Your part is the base of a welded mast that carries the arms, trays and head of a service robot. Take the middle of the deck it lies on as datum, x to the right and y ahead.

Two square tubes of 25.4 mm stand on it at x = ±70, y = 0. Each has two upright gussets, 4.76 mm thick, running ahead and behind to y = ±80.7. Below the deck, four pillars with M8 threads stand at x = ±90, y = ±85. Two cable grommets, 35 mm across, rise from the deck at (-21, -35) and (21, 35).

Screw heads on the deck limit the part to x = ±130 and y = ±110. In an emergency stop with full trays, one tube brings 86 N m, fore and aft. The tubes are closed at the top except for vents, and the mast is powder-coated after welding. We build 120 a year.

The moment should go from the gussets into the pillars by the shortest way. A flat plate can do that, since the gussets end only 4 mm short of the screw line. S235 welds to the tubes without trouble, and laser cutting gives the outline and all holes in one step.

Each pair of screws is 170 mm apart, so 86 N m pulls with about 506 N. From the gusset's face to the screw is 17.6 mm. Over a 30 mm width of the 4.76 mm plate that gives roughly 80 MPa.

The plate is 216 x 200 mm, which leaves 18 and 15 mm beyond the screw centres. A window of 90 x 130 mm clears both grommets and still leaves 63 mm of plate under each tube. The four screw holes are 9 mm. Under each tube a 10 mm hole lets gas out during welding and lets the cleaning bath drain.

The part in build123d (millimetres):

```python
"""Mast foot."""

from build123d import *

PLATE = 4.76
CLEAR = {3: 3.4, 4: 4.5, 5: 5.5, 6: 6.6, 8: 9}  # clearance holes, ISO 273
INNER_PILLAR = (90, 85)
POST_X = 70
FOOT = (216, 200)
FOOT_WINDOW = (90, 130)
VENT_D = 10
SIDES = (1, -1)  # right, left


def corners(x, y, about=(0, 0)):
    return [(about[0] + a * x, about[1] + b * y) for a in SIDES for b in SIDES]


def both(x, y):
    return [(s * x, y) for s in SIDES]


def holes(d, places):
    """Round holes for a sketch."""
    return [Face(Wire.make_circle(d / 2, Plane((*p, 0)))) for p in places]


with BuildPart() as foot:
    with BuildSketch():
        RectangleRounded(*FOOT, 15)
        RectangleRounded(*FOOT_WINDOW, 15, mode=Mode.SUBTRACT)
        add(holes(CLEAR[8], corners(*INNER_PILLAR)) + holes(VENT_D, both(POST_X, 0)), mode=Mode.SUBTRACT)
    extrude(amount=PLATE)

result = foot.part
```
